The robot toy's left hand is a closed fist that holds nothing and doesn't move. Datum: the centre of a screw boss inside the forearm, on its rear face; x outward, z up; mm.

- The boss is 5 across and takes a 2.3 x 10 tapping screw from behind.
- The forearm's cuff has an opening for the hand. Its inner side is at x -4. Its outer side is at x 5.2 where it starts, 5.4 below the boss, and x 8.4 at 9.8 below. The cuff ends 10.4 below.
- The opening's rear edge is 4.2 behind the boss's face.
- The toy folds face down, with the floor 26 ahead of the boss's face.
- Children will pull at it, so it must not come off without a tool.
- Front and sides are visible; the back is not.
- 150,000 a year.

A tab and one screw hold the hand, and the cuff's opening keeps it from turning. The tab is 4 mm thick and 6 mm wide, with a 2.6 mm hole, so the 10 mm screw has 6 mm left to bite into the boss.

The fist is about 17 mm high, 14 mm wide and 20 mm deep. A solid lump of that size would sink and cool slowly, so it is hollowed from the hidden back to walls of about 2 mm. It is moulded in ABS.

The sides follow the cuff's opening: the top is narrow enough to enter it, and the knuckles widen below. The front reaches 15.6 mm ahead of the boss's face, which leaves about 10 mm to the floor when the toy is folded. A groove 0.5 mm deep and a pocket 0.9 mm deep draw fingers and thumb, shallow enough to leave the wall sound.

The model, in CadQuery:

```python
"""Left fist, in the coordinates of the whole toy, which folds into a car.

The brief's datum is at (59.6, -80, 159), and the front is toward -y.
"""

import math
import cadquery as cq

WALL = 1.6
DRAFT = 1.0
LIFT = (-47, 59)
FLOOR = LIFT[0] - LIFT[1]  # y of the plane that is the floor once the car is shut
CLEAR = 2.6
FIST_RIM = -76
WRIST = 4
FIST_SCREW = (59.6, 159)
FIST = [(136.5, 60, 66, -88, 0.55), (138.6, 57.4, 68, -92.5, 0.6), (142, 55.7, 69.2, -95, 0.62), (145.5, 55.7, 69.7, -95.6, 0.6), (149, 55.9, 67.8, -95, 0.56), (153.4, 55.8, 64.6, -93.4, 0.55)]


def flipped(corners):
    return [(-c[0], *c[1:]) for c in reversed(corners)]


def prism(corners, a, b):
    """An outline through corners (x, z) or (x, z, radius), extruded along y from a down to b."""
    solid = cq.Workplane("XZ", origin=(0, a, 0)).polyline([c[:2] for c in corners]).close().extrude(a - b)
    for x, z, *radius in corners:
        if radius and radius[0]:
            solid = solid.edges(cq.selectors.NearestToPointSelector((x, (a + b) / 2, z))).fillet(radius[0])
    return solid


def band(line, width):
    """The outline of a strip along a line of corners."""
    flat, sides = [cq.Vector(c[0], c[1], 0) for c in line], ([], [])
    ways = [(b - a).normalized() for a, b in zip(flat, flat[1:])]
    for corner, here, come, go in zip(line, flat, ways[:1] + ways, ways + ways[-1:]):
        out = cq.Vector(0, 0, width / 2).cross(come + go) * (1 / (1 + come.dot(go)))
        turn = math.copysign(width / 2, come.cross(go).z)
        for side, hand in zip(sides, (1, -1)):
            side.append((here.x + hand * out.x, here.y + hand * out.y, corner[2] - hand * turn if corner[2:] else 0))
    return sides[0] + sides[1][::-1]


def even(rows, count=300):
    """Rows at even steps, on curves that pass through the given ones and never overshoot them."""
    steps = [math.hypot(b[0] - a[0], max(abs(v - u) for u, v in zip(a[1:], b[1:]))) for a, b in zip(rows, rows[1:])]
    rates = [[(v - u) / h for u, v in zip(a, b)] for a, b, h in zip(rows, rows[1:], steps)]
    slopes = [rates[0], *([2 * p * q / (p + q) if p * q > 0 else 0 for p, q in zip(a, b)] for a, b in zip(rates, rates[1:])), rates[-1]]
    out = []
    for i in range(count + 1):
        s, k = i * sum(steps) / count, 0
        while k < len(steps) - 1 and s > steps[k]:
            s, k = s - steps[k], k + 1
        t, h = s / steps[k], steps[k]
        out.append([(1 + 2 * t) * (1 - t) ** 2 * a + t * (1 - t) ** 2 * h * p + t * t * (3 - 2 * t) * b + t * t * (t - 1) * h * q
                    for a, b, p, q in zip(rows[k], rows[k + 1], slopes[k], slopes[k + 1])])
    return out


def curve(net):
    """The smooth cubic arch that seven control points span, in four even stretches."""
    a, b, c, d, e, f, g = net
    knots = [
        a,
        b * (1 / 4) + c * (7 / 12) + d * (1 / 6),
        c * (1 / 6) + d * (2 / 3) + e * (1 / 6),
        d * (1 / 6) + e * (7 / 12) + f * (1 / 4),
        g,
    ]
    return cq.Edge.makeSpline(knots, tangents=[(b - a) * 3, (g - f) * 3], parameters=[0.0, 1.0, 2.0, 3.0, 4.0], scale=False)


def skin(rows, section, wall=0, first=0, last=0, count=18):
    """A smooth solid through rows; section turns a row into the control points of an arch, which a straight line closes.

    With wall it is the room inside such a shell, and runs out past the rim.
    first and last shorten it at the ends.
    """
    fine = even(rows)
    kept = [k for k, r in enumerate(fine) if rows[0][0] + first - 1e-6 <= r[0] <= rows[-1][0] - last + 1e-6]
    wires = []
    for i in range(count + 1):
        k = kept[round(i * (len(kept) - 1) / count)]
        net, before, after = (section(*r) for r in (fine[k], fine[max(k - 5, 0)], fine[min(k + 5, len(fine) - 1)]))
        if wall:
            net = drawn_in(net, [b - a for a, b in zip(before, after)], wall)
        wires.append(cq.Wire.assembleEdges([curve(net), cq.Edge.makeLine(net[-1], net[0])]))
    return cq.Workplane(obj=cq.Solid.makeLoft(wires))


def drawn_in(net, along, wall):
    """A section's control points moved inward in their plane, further where the surface slopes, so that the wall stays even."""
    normal = sum(((a - net[0]).cross(b - net[0]) for a, b in zip(net, net[1:])), cq.Vector(0, 0, 0)).normalized()
    ways, out = [(b - a).normalized() for a, b in zip(net, net[1:])], []
    for here, run, come, go in zip(net, along, ways[:1] + ways, ways + ways[-1:]):
        inward = normal.cross(come + go) * (1 / (1 + come.dot(go)))
        out.append(here + inward * (wall * min(math.hypot(1, run.dot(inward.normalized()) / run.dot(normal)), 2.2)))
    past, across = 0.6 + abs(wall) / 2, (net[-1] - net[0]).normalized().cross(normal)
    out[0], out[-1] = out[0] - ways[0] * past, out[-1] + ways[-1] * past
    out[-1] = out[-1] + across * (out[0] - out[-1]).dot(across)
    return out


def arch(rim, rows):
    """Sections of a limb that is open at y = rim, from rows (z, x0, x1, y of the crown, fullness). Sides and ends have draft."""
    middle, reach = (rows[0][0] + rows[-1][0]) / 2, (rows[-1][0] - rows[0][0]) / 2

    def section(z, x0, x1, crown, full):
        half, deep = (x1 - x0) / 2, crown - rim
        side = [(half, 0), (half - 0.045 * full * abs(deep), full * deep), (0.9 * full * half, deep), (0, deep)]
        return [cq.Vector(x0 + half + x, rim + y, z + 0.02 * abs(y) * (middle - z) / reach) for x, y in side + flipped(side[:3])]
    return section


def limb(rows, rim, wall=0, first=0, last=0):
    return skin(rows, arch(rim, rows), wall, first, last, max(18, 2 * len(rows)))


def sunk(level, corners, back, out=FLOOR - 6):
    """Cutter for a groove or sunk panel: an outline drawn along y from back to out, down to a level."""
    return prism(corners, back, out).cut(level)


def make_left_fist():
    fist = limb(FIST, FIST_RIM)
    fist = fist.cut(sunk(limb(FIST, FIST_RIM, 0.9, 2, 1), [(64.2, 149.4, 0.5), (65.8, 145, 1), (63.8, 142.8, 1), (61, 145.2, 1.5)], -86))  # inside the thumb
    fist = fist.cut(sunk(limb(FIST, FIST_RIM, 0.5, 0.6), band([(62.6, 151.4), (59.8, 146, 5), (60.2, 139.4)], 0.7), -86))
    fist = fist.cut(limb(FIST, FIST_RIM, 2, 2.6, WALL))

    # wrist tab
    tab = (
        cq.Workplane("XZ", origin=(0, FIST_RIM, 0))
        .moveTo(56.6, 152)
        .lineTo(62.6, 152)
        .lineTo(62.6, 159.1)
        .tangentArcPoint((59.7, 162), relative=False)
        .lineTo(59.5, 162)
        .tangentArcPoint((56.6, 159.1), relative=False)
        .close()
        .extrude(WRIST, taper=DRAFT)
    )
    screw = cq.Workplane("XZ", origin=(0, FIST_RIM, 0)).moveTo(*FIST_SCREW).circle(CLEAR / 2).extrude(WRIST)
    return fist.union(tab).cut(screw)


result = make_left_fist()
```
